A foam toy aircraft of 60 g rolls on three of these, undriven, and may be dropped 1 m onto any one of them. The axle is a fixed steel pin 1.5 mm across, 6 mm above the floor; it runs between two cheeks 3.7 mm apart, in a housing that gives 6.4 mm of room ahead and behind and 6.6 mm above the axle's centre. It has to turn freely without oil, on smooth tables and household dust, and 300,000 are needed a year.

The axle's height sets the diameter at 12 mm, which leaves 0.4 mm to the housing at the front and back. Polypropylene runs on plain steel without oil and is light.

The bore is 1.7 mm, 0.1 mm clear all round, so dust doesn't jam it. The hub is 3.2 mm long and the tread 2.8 mm wide. While the wheel runs true, only the hub touches the cheeks, where the rubbing radius is small, and it has 0.2 mm of room on each side.

A solid disc of that width would be heavier and would sink as it cooled. A 1 mm web joins hub and rim instead, with five low spokes on each face to stiffen it against a sideways landing. The spokes stay 0.4 mm below the rim's faces. Both faces are alike, so the wheel fits either way round. The mould parts at the crown of the tread.

The part in build123d (millimetres):

```python
"""Wheel, drawn lying on its side: the axle runs along z, and the origin is at the wheel's middle."""

import math
from build123d import *

DRAFT = 1
WALL = 1
PLAY = 0.2
WHEEL_D, WHEEL_W, WHEEL_HUB, SPOKES = 12, 2.8, 3.2, 5
AXLE_D = 1.5


def level(z):
    return Plane.XY.offset(z)


def slab(size, z0, z1, radius=0.0, draft=DRAFT, edge=0.0):
    """A rectangular pad or pocket, of that size at z0 and narrowing toward z1; edge: the radius of its edges at z1."""
    with BuildPart(mode=Mode.PRIVATE) as solid:
        with BuildSketch(level(z0)):
            RectangleRounded(*size[:2], radius) if radius else Rectangle(*size[:2])
        extrude(amount=abs(z1 - z0), dir=(0, 0, math.copysign(1, z1 - z0)), taper=draft)
        if edge:
            fillet(solid.edges().group_by(Axis.Z)[-1 if z1 > z0 else 0], edge)
    return solid.part


r, bore, hub, rim = WHEEL_D / 2, (AXLE_D + PLAY) / 2, 1.8, 1.2
with BuildPart() as wheel:
    with BuildSketch(Plane.XZ) as section:
        half = [(bore, WHEEL_HUB / 2 - 0.2), (bore + 0.2, WHEEL_HUB / 2), (hub - 0.05, WHEEL_HUB / 2), (hub, WALL / 2), (r - rim, WALL / 2),
                (r - rim + 0.1, WHEEL_W / 2), (r - 0.08, WHEEL_W / 2)]
        Polygon(*half, (r, 0), *[(u, -z) for u, z in reversed(half)], align=None)
        fillet([v for v in section.vertices() if v.X > r - 0.1 and abs(v.Y) > 1], 0.6)
    revolve(axis=Axis.Z)
    # Spokes on both sides of the web
    with PolarLocations((hub + r - rim) / 2, SPOKES):
        for side in (-1, 1):
            add(slab((r - rim - hub + 0.6, 0.9), 0, side * (WHEEL_W / 2 - 0.4)))

result = wheel.part
```
